This part is the frame, pipe rest and upper handle of a hand shear for plastic pipe up to 42 mm. Datum is the blade's pivot, jaw forward.

- Blade: 2.8 mm thick, on an 8 mm bolt, 0.2 mm total side play. Its edge runs 21 mm from the pivot and reaches 69 mm forward. Shut, it slopes 20.4° down toward the front; it opens by 66°.
- Blade stop: 5 mm screw, 17.8 mm back, 2.7 mm down.
- Blade spring: 3 mm anchor pin, 52 mm forward, 47.5 mm down.
- Lower handle: a fork 15.2 mm wide inside, on a 6 mm screw 21 mm forward, 55.5 mm down. The same screw carries a catch with an 8.2 mm hub, which rests against the frame 29 mm forward, 47 mm down. Squeezed shut, the handle stops on the frame's underside, about 7 mm back, 35 mm down.
- Catch spring: 7.8 mm diameter, seated 37.5 mm forward, 49.4 mm down. Spread fully, the handle pushes the catch's rod, inside this spring, against the same seat, and stops there.
- A link 9.2 mm wide rises to the blade's tail.
- A wire latch from the lower handle closes over the grip's tip, 141 mm back.

Loads are up to 4.1 kN at the blade bolt and 1.7 kN at the handle screw. Wet sites; 50,000 a year; 250 mm long at most.

Cradle, two cheeks, handle lug and grip must stay in line under 4 kN, so I make them one A380 die casting, powder coated against wet.

The cradle has a 22 mm radius, centred 46 mm forward and 14 mm down. There the open edge clears a 42 mm pipe by 1.3 mm, and the shut edge passes 1.9 mm below the surface. The rim is 18 mm wide and carries the pipe on both sides of a 6 mm groove, which also holds the blade spring.

All hollows open either downward or upward, so two slides form them, with 1.5° of draft. The grip is a channel with walls of about 3 mm. Cast faces can't guide a blade to 0.2 mm, so raised pads round the bolt and at the stop screw are machined to a 3.0 mm slot.

The lug's bosses measure 14.4 mm across, which leaves 0.4 mm a side in the fork for paint and play. The stop screw's thread is blind, in one cheek. A small pip on each side of the grip's tip retains a latch.

CAD program (FreeCAD, mm):

```python
"""Body, seen from the side: the origin is the blade's pivot, the jaw points to -X, +Y is up, and "behind" is -Z."""

from math import cos, degrees, radians, sin, tan
import FreeCAD as App
import Part
from FreeCAD import Vector


def polar(length, angle):
    return Vector(length * cos(radians(angle)), length * sin(radians(angle)), 0)


UP = Vector(0, 0, 1)
LEVER_PIVOT = Vector(-21, -55.5, 0)
BOLT_BORE, SCREW_BORE, STOP_BORE, PLAY, BLADE_T = 8, 6, 5, 0.08, 2.8
BLADE_OPEN = 55
WINDOW_R, WINDOW_END, WINDOW_WIDTH = 18, 46, 5.2  # the blade's window runs on the stop screw and limits the swing
WINDOW_SLACK = degrees((WINDOW_WIDTH - STOP_BORE + PLAY) / 2 / WINDOW_R)
STOP = polar(WINDOW_R, WINDOW_END + WINDOW_SLACK - BLADE_OPEN)  # the stop screw enters from behind
STOP_TAPPED, STOP_DRILLED = 7.3, 8.1  # how far its blind hole reaches past the middle
ANCHOR, ANCHOR_DRILLED = Vector(-52, -47.5, 0), 5.3  # the blade spring's pin, in a blind hole from behind
ANCHOR_D = 3
PAWL_FITTED = 16
SPRING_WASHER = (4.3, 8, 0.5)
ROD_ANGLE = 125
ROD_ARM = 10
ROD_SEAT = -2
ROD_END = ROD_SEAT + SPRING_WASHER[2] + PAWL_FITTED
CATCH_REST = Vector(-8, 8.5, 0)
FACE_LEAN = 87


def on_rod(along, out=0):
    """A point along and outside the catch spring's axis, from the handle screw."""
    return polar(along, ROD_ANGLE) + polar(ROD_ARM + out, ROD_ANGLE + 90)


DRAFT, SLIDE_DRAFT, SLIDE_END = 1.5, 1.5, 100
ROUNDING = [(0, 0), (0.03, 0.33), (0.1, 0.6), (0.23, 0.8), (0.43, 0.92), (0.69, 0.985), (1, 1)]  # shares of the rounding's width, the third number of each outline point, and of the half thickness
CRADLE, CRADLE_R, RIM_WIDTH = Vector(-46, -14, 0), 22, 6.5  # takes plastic pipe of 16 to 42 mm outside diameter
CHEEK_HALF, CHEEK_TAPER, RIM_HALF, WEB_HALF, LUG_HALF = 10, 0.022, 9, 7.5, 6.9
CHEEK = [(-20.5, -14, 4), (-19, -6, 5), (-16.5, 2, 5), (-13, 11.5, 5), (-8, 16.3, 5), (-1, 18.3, 5), (7, 16.3, 5),
         (19, 12, 5), (28, 10.4, 4.5), (33.5, 10.6, 4), (38, 11.6, 3.5), (41.5, 10, 3.5), (45.5, 5.3, 4.5), (51, 1.2, 5.5),
         (58, -1.5, 5.5), (66, -2.6, 5.5), (85, -6, 5.5), (111, -13, 5.5), (135, -22, 5), (147, -27.4, 3.5),
         (152, -30.3, 2.3), (153.7, -34, 1.5), (152, -36.7, 1), (147, -35.6, 1), (135, -32, 1), (111, -27.2, 1),
         (85, -25, 1), (60, -25.9, 1), (40, -29, 1), (26, -32.4, 1), (17, -34.8, 0.3), (8, -35.5, 0.1), (-2, -35.7, 0.3),
         (-10, -35.7, 1.5), (-16.5, -32, 2), (-20, -23, 3)]
RIM = [(-72.3, -27.8, 1.8), (-70.5, -24.9, 1.8), (-66.8, -24.6, 1.8),
       *[(p.x, p.y, 1.5) for p in (CRADLE + polar(CRADLE_R, a) for a in range(220, 341, 20))],
       (-22.3, -14, 1.8), (-19, -6.5, 1.8), (-15, -3, 1.8), (-12.5, -8, 1.8), (-15, -18, 1.8),
       *[(p.x, p.y, 1.8) for p in (CRADLE + polar(CRADLE_R + RIM_WIDTH, a) for a in range(330, 229, -20))], (-69.8, -32, 1.8)]
WEB = [(-70.5, -29.5, 1), (-67.5, -28.5, 1), (-60, -35, 1), (-46, -39.5, 1), (-31, -34.5, 1), (-21, -24, 1), (-12, -20, 1),
       (-4, -25, 1), (-3, -36, 1), (-1.8, -44, 1), (-5, -50.5, 1), (-11, -58, 1), (-15, -63.5, 1), (-21, -66.5, 1.5),
       (-28, -66.3, 3), (-34, -64, 5), (-43, -59.8, 7), (-52, -55, 7), (-60, -49, 6), (-66, -42.5, 4), (-70, -35, 2)]
BLEND, BLEND_WIDTH = [((-22.5, -19), 4), ((-21, -38.7), 11), ((-4, -38.7), 4), ((-4, -19), 4)], 3.5  # from the web up into the cheek
NOSE_RECESS_R, RECESS_DRAFT = 14.6, 20
BOSS_D, BOSS_HALF = 11, 7.2  # locates the lever sideways, with 0.2 of play over the coats
BOLT_SEAT_D, BOLT_SEAT_Z = 15.4, 9.7
PANEL, PANEL_ANGLE, PANEL_SIZE, PANEL_R, PANEL_DEPTH, BADGE_SIZE = Vector(25.5, -10.3, 0), 4.5, (31.5, 12), 2.5, 0.6, (29, 7)
PIP, PIP_R, PIP_HEIGHT = Vector(143, -31.5, 0), 2, 0.5  # with its coat, it springs each leg of the loop by 0.3
CHANNEL_ROOF = [(25, 7.7), (34, 6.5), (43, 2.5), (50, -2), (58, -4.8), (66, -5.9), (85, -9.3), (111, -16.3), (135, -25.3), (147, -31)]
CHANNEL_HALF, CHANNEL_R, CORNER_R = 6.7, 2.5, 1
THROAT_ROOF, THROAT_HALF = [(-1, -33), (8, -16), (17, -10.5), (29, -8)], 5.8  # room for the link
FORK_ROOF, FORK_HALF = [(-26.5, -29), (-18, -19), (-4, -14.5), (16, -14)], 3  # room for the blade spring and the catch
POCKET_ROOF = [LEVER_PIVOT + p for p in (on_rod(ROD_END, 4.3), on_rod(ROD_END, -4.6), on_rod(9, -4.6), CATCH_REST - polar(2, FACE_LEAN),
                                         CATCH_REST + polar(5, FACE_LEAN), CATCH_REST + Vector(8, 5, 0))]  # seats the catch spring, and stops the catch
GROOVE_FLOOR = [(-70.3, -25), (-66, -37), (-58, -47), (-51.5, -51), (-44, -48.7), (-34, -44.5), (-24, -45)]
GROOVE_HALF = 3  # takes the edge, and the blade spring under it
SLIT_FLOOR, SLIT_HALF = [(-27, -40), (43, -10)], 2.3  # the blade passes between the cheeks
PADS = ([((-12, 12), 9), ((7.5, 12), 6), ((8.5, -18), 0), ((-13, -18), 0)],  # sawn: they guide the blade, round its bolt and at the stop screw
        [((14, 2), 3), ((21.6, 2), 3), ((22.1, -15), 0), ((13.5, -15), 0)])
SLOT = BLADE_T + 0.2
STOP_SHANK = CHEEK_HALF + SLOT / 2
STOP_SCREW = (8, 2.8, 4.4, STOP_BORE, STOP_SHANK, 3, 0.5, 5)  # its shoulder seats on the near pad, so it can't pinch the blade
STOP_THREAD = {"d": STOP_SCREW[5], "pitch": STOP_SCREW[6]}


def pillow(outline, half, taper=0):
    """One half of a cast form: a flat side at z = half - taper * x that rounds over, with draft, into the outline at z = 0."""
    points = [Vector(x, y, 0) for x, y, _ in outline]
    chords = [b - a for a, b in zip(points, points[1:] + points[:1])]
    ways = [Vector(c).normalize() for c in chords]
    inward = [(a + b).normalize().cross(UP) for a, b in zip(ways[-1:] + ways, ways)]
    knots = [0.0]
    for c in chords:
        knots.append(knots[-1] + c.Length)
    layers = []
    for inset, rise in ROUNDING:
        ring = [p + n * (inset * row[2] + rise * half * tan(radians(DRAFT))) for p, n, row in zip(points, inward, outline)]
        ring = [p + UP * (rise * (half - taper * p.x)) for p in ring]
        spline = Part.BSplineCurve()
        spline.interpolate(Points=ring, PeriodicFlag=True, Parameters=knots)
        layers.append(Part.Wire([spline.toShape()]))
    return Part.makeLoft(layers, True, False, False, 8)


def hollow(line, way, half, radius, at_y=0, taper=0, straight=False):
    """One half of a hollow that opens from a curve toward way * Y, with draft and round corners; it is half wide at x = 0, y = at_y."""
    slope = tan(radians(SLIDE_DRAFT))
    points = [Vector(*p) for p in line]
    flare, first, last = 2 * slope * SLIDE_END, points[0], points[-1]
    if straight:
        curve = Part.makePolygon(points).Edges
    else:
        spline = Part.BSplineCurve()
        spline.interpolate(points)
        curve = [spline.toShape()]
    sides = Part.makePolygon([
        last,
        Vector(last.x + flare, way * SLIDE_END, 0),
        Vector(first.x - flare, way * SLIDE_END, 0),
        first,
    ])
    room = Part.Face(Part.Wire(curve + sides.Edges)).extrude(UP * (half + 8))
    above = Part.makeBox(1000, 1000, 50, Vector(-500, -500, 0))
    above.Placement = App.Placement(
        Vector(0, at_y, half),
        App.Rotation(Vector(1, 0, -taper), Vector(), Vector(taper, -way * slope, 1), "ZXY"),
    )
    room = room.cut(above).Solids[0]
    side = max(room.Faces, key=lambda f: f.CenterOfMass.z)
    open_end = max(side.Edges, key=lambda e: way * e.CenterOfMass.y)
    return room.makeFillet(radius, [e for e in side.Edges if not e.isSame(open_end)])


def whole(half):
    """Both halves of a form that is symmetric about z = 0."""
    return half.fuse(half.mirror(Vector(0, 0, 0), UP))


def rounded(corners, z=0, grow=0):
    """A convex outline at height z, with a radius at each corner, offset outward by grow."""
    points = [Vector(*p) for p, _ in corners]
    edges = []
    for i, (p, (_, r)) in enumerate(zip(points, corners)):
        back = (points[i - 1] - p).normalize()
        ahead = (points[(i + 1) % len(points)] - p).normalize()
        half_angle = back.getAngle(ahead) / 2
        inward = (back + ahead).normalize()
        centre = p + inward * (r / sin(half_angle)) + UP * z
        start, end = (centre + (d * (1 / tan(half_angle)) - inward * (1 / sin(half_angle))) * (r + grow) for d in (back, ahead))
        if i:
            edges.append(Part.makeLine(last, start))
        else:
            first = start
        if r + grow > 0:
            edges.append(Part.Arc(start, centre - inward * (r + grow), end).toShape())
        last = end
    edges.append(Part.makeLine(last, first))
    return Part.Wire(edges)


def slot(length, width, z=0, grow=0):
    """The outline of a slot along X at height z, centred on the Z axis, offset outward by grow."""
    x, r = (length - width) / 2, width / 2 + grow
    return Part.Wire([
        Part.makeLine(Vector(-x, -r, z), Vector(x, -r, z)),
        Part.Arc(Vector(x, -r, z), Vector(x + r, 0, z), Vector(x, r, z)).toShape(),
        Part.makeLine(Vector(x, r, z), Vector(-x, r, z)),
        Part.Arc(Vector(-x, r, z), Vector(-x - r, 0, z), Vector(-x, -r, z)).toShape(),
    ])


def body_outside():
    slope = tan(radians(RECESS_DRAFT))

    # recess for the lever's nose
    recess_size = (4 * NOSE_RECESS_R, 2 * NOSE_RECESS_R)
    recess = Part.makeLoft([slot(*recess_size), slot(*recess_size, 1, slope)], True)
    recess = recess.translated(Vector(LEVER_PIVOT.x + NOSE_RECESS_R, LEVER_PIVOT.y, LUG_HALF))
    boss_height = BOSS_HALF - LUG_HALF
    boss = Part.makeCone(BOSS_D / 2, BOSS_D / 2 - boss_height * slope, boss_height, LEVER_PIVOT + UP * LUG_HALF)
    blend = Part.makeLoft([
        rounded(BLEND, z, -inset) for z, inset in ((WEB_HALF - 0.1, 0), (RIM_HALF - 0.1, BLEND_WIDTH))
    ], True)
    jaw = pillow(WEB, WEB_HALF).cut(recess).fuse(boss).fuse(blend)

    bolt_seat = Part.makeCone(BOLT_SEAT_D / 2, BOLT_SEAT_D / 2 + slope, 1, UP * BOLT_SEAT_Z)
    panel = App.Placement(
        Vector(PANEL.x, PANEL.y, CHEEK_HALF - CHEEK_TAPER * PANEL.x - PANEL_DEPTH),
        App.Rotation(Vector(1, 0, -CHEEK_TAPER), Vector(), Vector(CHEEK_TAPER, 0, 1), "ZXY") * App.Rotation(UP, PANEL_ANGLE),
    )
    x, y = PANEL_SIZE[0] / 2, PANEL_SIZE[1] / 2
    panel_outline = [(p, PANEL_R) for p in ((-x, -y), (x, -y), (x, y), (-x, y))]
    panel_recess = Part.makeLoft([rounded(panel_outline), rounded(panel_outline, 1, slope)], True)
    panel_recess.Placement = panel
    badge_height = PANEL_DEPTH * 2 / 3
    badge = Part.makeLoft([slot(*BADGE_SIZE), slot(*BADGE_SIZE, badge_height, -badge_height * slope)], True)
    badge.Placement = panel
    # keeps the loop on
    pip = Part.makeSphere(
        PIP_R,
        Vector(PIP.x, PIP.y, CHEEK_HALF - CHEEK_TAPER * PIP.x + PIP_HEIGHT - PIP_R),
        Vector(-1, 0, 0),
        -90, 90, 360,
    )
    return (
        pillow(CHEEK, CHEEK_HALF, CHEEK_TAPER)
        .fuse([pillow(RIM, RIM_HALF), jaw])
        .cut(bolt_seat)
        .cut(panel_recess)
        .fuse(badge)
        .fuse(pip)
    )


def body_hollows():
    fork = hollow(FORK_ROOF, -1, FORK_HALF, CORNER_R).fuse(
        hollow(POCKET_ROOF, -1, FORK_HALF, CORNER_R, straight=True)
    )
    lower = [
        hollow(CHANNEL_ROOF, -1, CHANNEL_HALF, CHANNEL_R, taper=CHEEK_TAPER),
        hollow(THROAT_ROOF, -1, THROAT_HALF, CORNER_R, taper=CHEEK_TAPER),
        fork.removeSplitter(),
    ]
    groove = hollow(GROOVE_FLOOR, 1, GROOVE_HALF, CORNER_R, at_y=CRADLE.y - CRADLE_R)
    slit = whole(hollow(SLIT_FLOOR, 1, SLIT_HALF, CORNER_R)).removeSplitter()
    for pad in PADS:
        slit = slit.cut(Part.Face(rounded(pad, -CHEEK_HALF)).extrude(UP * (2 * CHEEK_HALF)))
    return [whole(room).removeSplitter() for room in (*lower, groove)] + [slit]


body = whole(body_outside())
for room in body_hollows():
    body = body.cut(room)
for pad in PADS:
    body = body.cut(Part.Face(rounded(pad, -SLOT / 2, grow=1)).extrude(UP * SLOT))
for at, d in ((Vector(0, 0, 0), BOLT_BORE), (LEVER_PIVOT, SCREW_BORE)):
    body = body.cut(Part.makeCylinder(d / 2, 4 * CHEEK_HALF, at - UP * (2 * CHEEK_HALF)))
thread, pitch = STOP_THREAD.values()
for at, d, end in ((STOP, STOP_BORE, 0), (STOP, thread, STOP_TAPPED), (STOP, thread - pitch, STOP_DRILLED), (ANCHOR, ANCHOR_D, ANCHOR_DRILLED)):
    body = body.cut(Part.makeCylinder(d / 2, 2 * CHEEK_HALF, Vector(at.x, at.y, end), Vector(0, 0, -1)))

result = body
Part.show(result)
```
